- Sliding latch of a cabinet lock, 50,000 a year. Datum: the knob's axis, at mid-height between two plates with faces at z ±3.75; x is outward.
- The plates end at x 21. The latch must stand out 7 mm there and move in 7.5.
- Two pillars, 4.2 mm thick, stand at x 16, y 4.85 and −6.85. A wall stands at x −17.6, its inside bend 1.5 mm in radius.
- A cam, 2 mm thick, turns at z 1.55 to 3.55. Its hub has a radius of 5.2. Its lobe, at y −5.8 to −9.8, pushes toward −x from x 0.6 on.
- Below the cam a screw head, 5.6 mm across, reaches down to z −0.85. It must be reachable from below through a 6.4 mm hole in the lower plate.
- Return spring: 3.6 mm across, 17 mm long, from a fixed seat at x −8, y −6.1, z −1.9. The seat is a tab of the lower plate, 3.6 mm wide and up to z −0.25, which also guides the latch's tail.
- Closing the door drives the strike against the nose from −z. Locked, the strike pulls toward −z with 300 N at x 24.5.

A strike that arrives from below must push the nose in, so its underside is bevelled, 42 degrees from the closing direction. That is steep enough to slide and leaves a 1 mm land at the tip.

The nose is round, 7.2 mm thick, and runs between the pillars with 0.15 mm a side. Behind them the body widens to 17 mm, and its shoulders on the pillars stop the way out. The body stays below z 1.3 to clear the cam, and a lug rises at the tail for the lobe to draw. The full nose starts 3 mm inside the plates' edge.

Under 300 N the nose pivots on the lower plate's edge. The thinned section at x 18 sees about 50 MPa, which zinc carries easily.

So it is a zinc die casting, nickel plated. It parts on the nose's axis, which lets one half form the spring's tunnel and the other the channel for the screw head. Beyond x 25.7 the bevel lies above that axis and would lock the upper half, so there the parting line climbs along the bevel's edges to the land.

CAD program (FreeCAD, mm):

```python
"""Bolt. About the control shaft, which is the knob's axis, with z = 0 on the axis of the nose. The back plate is the upper plate; the case is the lower plate with its wall.
The full nose reaches 3 under the back plate, so it cannot catch on its edge."""

from math import radians, tan
import FreeCAD as App
import Part
from FreeCAD import Vector

DRAFT, CORE_DRAFT = 1, 1.2
BACK_Z = 14
BACK_T = 2.5
BACK_W = 35
BACK_UNDER = BACK_Z - BACK_T
CLINCH_HOLE = 4.2  # M3 self-clinching nuts and standoffs
CASE_W = 24.5
CASE_R = 1.5
CASE_X = -BACK_W / 2 - 0.1
LATCH_X = 21  # the case and a lip of the back plate guide the nose out to here
NOSE_D, NOSE_Y, NOSE_ROOT, BEVEL_LAND, BEVEL_L, THROW, BOLT_TRAVEL = 7.2, -1, LATCH_X - 3, 1, 5.6, 7, 7.5
BOLT_SIDES, BOLT_TAIL, PAD_D, ACCESS_D = (-10.5, 6.5), CASE_X + BOLT_TRAVEL, 4, 6.4
PILLAR_X = 16
PILLAR_L = 10
CASE_Z = BACK_Z - PILLAR_L
BOLT_Z = (CASE_Z + BACK_UNDER) / 2
LATCH_CAM_T = 2
LATCH_HUB = 5.2
LOBE_X = 0.6
LATCH_CAM_Z = BACK_UNDER - 0.2 - LATCH_CAM_T  # the latch cam takes a pull on the knob to the back plate
SEAT_X = -8
SEAT_Y = -6.1
SEAT_W = 3.6
BOLT_SPRING = (0.4, 3.6, 16, 23, 17)
X, Z = Vector(1, 0, 0), Vector(0, 0, 1)


def line(x0, y0, x1, y1, z):
    return Part.LineSegment(Vector(x0, y0, z), Vector(x1, y1, z)).toShape()


def between(x0, x1, y0, y1, radius, z=0):
    """A rectangle with rounded corners, at height z."""
    left, right, front, back = x0 + radius, x1 - radius, y0 + radius, y1 - radius
    return Part.Wire([
        line(left, y0, right, y0, z),
        Part.makeCircle(radius, Vector(right, front, z), Z, 270, 360),
        line(x1, front, x1, back, z),
        Part.makeCircle(radius, Vector(right, back, z), Z, 0, 90),
        line(right, y1, left, y1, z),
        Part.makeCircle(radius, Vector(left, back, z), Z, 90, 180),
        line(x0, back, x0, front, z),
        Part.makeCircle(radius, Vector(left, front, z), Z, 180, 270),
    ])


def block(x0, x1, y0, y1, radius, z, height):
    """A block with rounded corners and draft, narrowing away from height z."""
    inset = abs(height) * tan(radians(DRAFT))
    start = between(x0, x1, y0, y1, radius, z)
    end = between(x0 + inset, x1 - inset, y0 + inset, y1 - inset, radius - inset, z + height)
    return Part.makeLoft([start, end], True, True)


def oblong(x0, x1, radius, z):
    """A slot's outline at height z, with its ends centred on x0 and x1."""
    return Part.Wire([
        line(x0, -radius, x1, -radius, z),
        Part.makeCircle(radius, Vector(x1, 0, z), Z, 270, 450),
        line(x1, radius, x0, radius, z),
        Part.makeCircle(radius, Vector(x0, 0, z), Z, 90, 270),
    ])


def across(*points):
    """A prism through the whole width, from points (x, z)."""
    corners = [Vector(x, -CASE_W, z) for x, z in points]
    return Part.Face(Part.makePolygon(corners + corners[:1])).extrude(Vector(0, 2 * CASE_W, 0))


r, tip, shoulder = NOSE_D / 2, LATCH_X + THROW, PILLAR_X - CLINCH_HOLE / 2
top, channel = LATCH_CAM_Z - BOLT_Z - 0.25, LATCH_CAM_Z - BOLT_Z - 2.7

nose_start = Vector(shoulder - 1, NOSE_Y, 0)
part = Part.makeCylinder(r, tip - shoulder + 1, nose_start, X)
part = part.rotated(nose_start, X, -90)  # keeps the seam to the side, clear of the cuts
part = part.cut(across((tip, r - BEVEL_LAND), (tip - BEVEL_L, -r), (tip, -r)))  # the strike rides on this bevel
part = part.cut(across((0, top), (NOSE_ROOT, top), (NOSE_ROOT + 0.2, r), (0, r)))  # room for the cam
for height in (top, 0.02 - r):
    part = part.fuse(block(BOLT_TAIL, shoulder, *BOLT_SIDES, 1, 0, height))

# clears the case's bend
part = part.cut(across((BOLT_TAIL, -r), (BOLT_TAIL + CASE_R, -r), (BOLT_TAIL, CASE_R - r)))

# the lug that the cam draws, and a pad; both bear on the back plate
lug = block(BOLT_TAIL + 0.2, LOBE_X, BOLT_SIDES[0] + 0.2, -LATCH_HUB - 0.6, 0.5, top, r - top)
pad = Part.makeCone(
    PAD_D / 2,
    PAD_D / 2 - (r - top) * tan(radians(DRAFT)),
    r - top,
    Vector(BOLT_TAIL + PAD_D / 2 + 0.3, BOLT_SIDES[1] - PAD_D / 2 - 0.3, top),
)
part = part.fuse(lug).fuse(pad)

# a tunnel for the spring, widest at the bottom
tunnel_end = SEAT_X + BOLT_SPRING[4]
spread = 2 * r * tan(radians(CORE_DRAFT))
sections = []
for z, extra in ((-r, spread / 2), (0, 0)):
    x0, x1 = CASE_X - extra, tunnel_end + extra
    half = (SEAT_W + 0.2) / 2 + extra
    y0, y1 = SEAT_Y - half, SEAT_Y + half
    sections.append(
        Part.makePolygon([Vector(x0, y0, z), Vector(x1, y0, z), Vector(x1, y1, z), Vector(x0, y1, z), Vector(x0, y0, z)])
    )
tunnel = Part.makeLoft(sections, True, True)
part = part.cut(tunnel)

# a channel for the spindle screw's head, and a way in to it
slot_x, slot_half = BOLT_TRAVEL / 2 - 0.2, (BOLT_TRAVEL + 0.2) / 2
slot_ends = (slot_x - slot_half, slot_x + slot_half)
slot = Part.makeLoft(
    [
        oblong(*slot_ends, ACCESS_D / 2, channel),
        oblong(*slot_ends, ACCESS_D / 2 + (top - channel) * tan(radians(CORE_DRAFT)), top),
    ],
    True,
    True,
)
access = Part.makeCone(ACCESS_D / 2 - 0.1, ACCESS_D / 2 - 0.2, r + channel, Vector(0, 0, -r))
part = part.cut(slot).cut(access)

result = part.removeSplitter()
Part.show(result)
```
